One hub must serve both elbow and wrist of a training arm: 240 a year. It turns on an axle and carries one link. Datum: joint's middle, z along the axis.

- Drum: 52 mm bore, seat at z = 28; M3 at radius 21.5 (30°, 150°, 210°, 330°), 4 mm dowels at 16.5 (45°, 135°).
- Axle: 17.9 mm journal; its flange faces you at z = −23. Between you and it go two plastic bushes, 18 × 20 × 17, flanges 26 × 1, outer faces at z = −23 and 28.
- Stop block: radii 13.3 to 19.7, z = −23 to −14. Its ends wait for faces 5 mm either side of your 205° line.
- Spring round you, 40 mm inside; its leg reaches z = 27.8: 4 mm wire at radius 22.8, 92°, or 3.2 mm at 22.6, 262°. A 4 mm guide pin stands at 17.85, 0°.

Loads: 63 Nm at the stop, 80 Nm sideways. Greased, indoors.

The stop sets the material. 63 Nm at a mean radius of 16.25 mm is 3.9 kN on one tooth. The tooth is 10 mm wide and 8 thick, with its root rounded to 2.6 mm, and bends at about 92 MPa. Contact pressure on the flat beyond the rounding is about 110 MPa. 7075 takes both with margin.

The hub is turned, with the 20 mm bush bore made in the same chucking as the outside, so the drum runs true. It is 50 mm long, which spreads the two bushes as far as the joint allows. At the drum end a 1 mm recess sinks the bush's flange flush.

The tooth starts as a turned collar of 38.4 mm, and milling leaves only the tooth. That passes inside the 40 mm spring. The waist is 26 mm, a 3 mm wall, and sees 71 MPa from the sideways load.

The flange is 51.9 mm across and 5 thick, threaded for the M3 screws. Having leg holes for both springs makes one part serve both joints.

The model, in FreeCAD:

```python
"""Joint hub."""

import math
import FreeCAD as App
import Part
from FreeCAD import Vector

ELBOW_ANGLE = 43.5
WRIST_ANGLE = 106.5
DOWEL_D = 4
JOINT_BUSH_OUTSIDE, JOINT_BUSH_FLANGE = 20, 26
BUSH_LIP = 1
PRESS = 0.02
# wire, radius, turns, hand
ELBOW_COIL = (4, 22, 8.55, 1)  # 2.19 Nm/rad
WRIST_COIL = (3.2, 22.1, 9.5, -1)  # 0.80 Nm/rad
LEG_PLAY = 0.2
LEG_BEND = 1.5
DRUM_D = 58
DRUM_GAP = 2
WEB_Z = 27
FLANGE_D, FLANGE_T, FLANGE_PCR, FLANGE_ANGLES = 51.9, 5, 21.5, (30, 150, 210, 330)
FLANGE_SCREW_D = 3
FLANGE_Z = WEB_Z + DRUM_GAP / 2  # back of each flange, from the joint's middle
JOINT_HUB_D = 26
JOINT_HUB_END = FLANGE_T + BUSH_LIP - FLANGE_Z
TOOTH_R, TOOTH_W, TOOTH_T, TOOTH_ANGLE = 19.2, 10, 8, 205  # the hub's stop tooth
DOWEL_R = 16.5
DRUM_DOWELS = (45, 135)
ELBOW_ANCHOR, WRIST_ANCHOR = 180, 0  # spring holes in the axle's flange


def polar(radius, degrees):
    return radius * math.cos(math.radians(degrees)), radius * math.sin(math.radians(degrees))


def stepped(z, *steps, edge=0.4, inside=False):
    """One side of a turned profile as (diameter, z) points, from z through steps of (diameter, end), with its edges chamfered."""
    points, sign = [], -1 if inside else 1
    for k, (d, end) in enumerate(steps):
        free = [not 0 <= n < len(steps) or sign * (d - steps[n][0]) > 2 * edge for n in (k - 1, k + 1)]
        taper = [0 <= n < len(steps) and sign * (d - steps[n][0]) > 0 for n in (k - 1, k + 1)]  # a step too low for a chamfer is a taper, 1 long
        points += [(d - sign * 2 * edge, z), (d, z + edge)] if free[0] else [(d, z + taper[0])]
        points += [(d, end - edge), (d - sign * 2 * edge, end)] if free[1] else [(d, end - taper[1])]
        z = end
    return points


def turned(outside, inside):
    """Revolves the section between two profiles about z."""
    points = [Vector(d / 2, 0, z) for d, z in [*outside, *inside[::-1]]]
    section = Part.Face(Part.makePolygon(points + points[:1]))
    return section.revolve(Vector(0, 0, 0), Vector(0, 0, 1), 360)


def flange_hole(d, x, y):
    """A cutter through the flange, 1 longer at both ends."""
    return Part.makeCylinder(d / 2, FLANGE_T + 2, Vector(x, y, FLANGE_Z - FLANGE_T - 1))


def leg_radius(coil):
    wire, radius, turns, hand = coil
    return math.hypot(radius, LEG_BEND * wire)


def leg_lead(coil):
    """Degrees from the end of the coil to its leg."""
    wire, radius, turns, hand = coil
    return hand * math.degrees(math.atan2(LEG_BEND * wire, radius))


def leg_span(coil):
    """Degrees from the lower leg to the upper one."""
    wire, radius, turns, hand = coil
    return hand * 360 * turns + 2 * leg_lead(coil)


def anchor(coil, degrees, play=LEG_PLAY):
    """The hole for a leg of a spring about z."""
    return flange_hole(round(coil[0] + play, 1), *polar(leg_radius(coil), degrees))


def guide(coil, pin_d, degrees):
    """Where a pin touches a coil from inside."""
    wire, radius, turns, hand = coil
    return polar(radius - (wire + pin_d) / 2 - 0.15, degrees)


FLANGE_SCREWS = [polar(FLANGE_PCR, a) for a in FLANGE_ANGLES]
JOINT_BUSHES = JOINT_HUB_END, FLANGE_Z - BUSH_LIP  # the faces that their flanges lie on
JOINT_HUB = (stepped(JOINT_HUB_END, (2 * TOOTH_R, JOINT_HUB_END + TOOTH_T), (JOINT_HUB_D, FLANGE_Z - FLANGE_T), (FLANGE_D, FLANGE_Z), edge=0.3),
             stepped(JOINT_HUB_END, (JOINT_BUSH_OUTSIDE, JOINT_BUSHES[1]), (JOINT_BUSH_FLANGE + 0.4, FLANGE_Z), edge=0.3, inside=True))  # bush seats, H7
JOINT_TOOTH = (JOINT_HUB_D + 0.2, TOOTH_R, TOOTH_W, TOOTH_ANGLE, 2.6)  # core, reach, width, degrees, root
HUB_ANCHORS = {coil: lower + angle + leg_span(coil) for coil, lower, angle in ((ELBOW_COIL, ELBOW_ANCHOR, ELBOW_ANGLE), (WRIST_COIL, WRIST_ANCHOR, WRIST_ANGLE))}
JOINT_GUIDE_AT = guide(ELBOW_COIL, DOWEL_D, 0)  # it serves both springs; at the other end the stop block guides them
HUB_DOWELS = [polar(DOWEL_R, a) for a in DRUM_DOWELS]
JOINT_HUB_HOLES = [
    *[flange_hole(FLANGE_SCREW_D, x, y) for x, y in FLANGE_SCREWS],
    *[anchor(coil, degrees, 2 * LEG_PLAY) for coil, degrees in HUB_ANCHORS.items()],
    *[flange_hole(DOWEL_D - PRESS, x, y) for x, y in (JOINT_GUIDE_AT, *HUB_DOWELS)],
]


def tooth_outline(core, reach, width, degrees, root):
    """What stays of a turned collar: a round core with one stop tooth."""
    r, side, end = core / 2, width / 2, reach + 1
    # the root fillet touches the core and the tooth's side
    y = side + root
    x = math.sqrt((r + root) ** 2 - y ** 2)
    centre = Vector(x, y, 0)
    on_side = Vector(x, side, 0)
    on_core = centre * (r / (r + root))
    middle = centre + (on_side + on_core - centre * 2).normalize() * root

    def across(p):
        return Vector(p.x, -p.y, 0)

    corner = Vector(end, side, 0)
    outline = Part.Wire([
        Part.LineSegment(across(corner), corner).toShape(),
        Part.LineSegment(corner, on_side).toShape(),
        Part.Arc(on_side, middle, on_core).toShape(),
        Part.Arc(on_core, Vector(-r, 0, 0), across(on_core)).toShape(),
        Part.Arc(across(on_core), across(middle), across(on_side)).toShape(),
        Part.LineSegment(across(on_side), across(corner)).toShape(),
    ])
    return Part.Face(outline).rotated(Vector(0, 0, 0), Vector(0, 0, 1), degrees)


def cut_to_tooth(shape, tooth, start, end):
    kept = tooth_outline(*tooth).translated(Vector(0, 0, start)).extrude(Vector(0, 0, end - start))
    waste = Part.makeCylinder(DRUM_D / 2, end - start, Vector(0, 0, start)).cut(kept)
    return shape.cut(waste)


hub = turned(*JOINT_HUB)
hub = cut_to_tooth(hub, JOINT_TOOTH, JOINT_HUB_END, JOINT_HUB_END + TOOTH_T)
hub = hub.cut(JOINT_HUB_HOLES)

result = hub.removeSplitter()
Part.show(result)
```
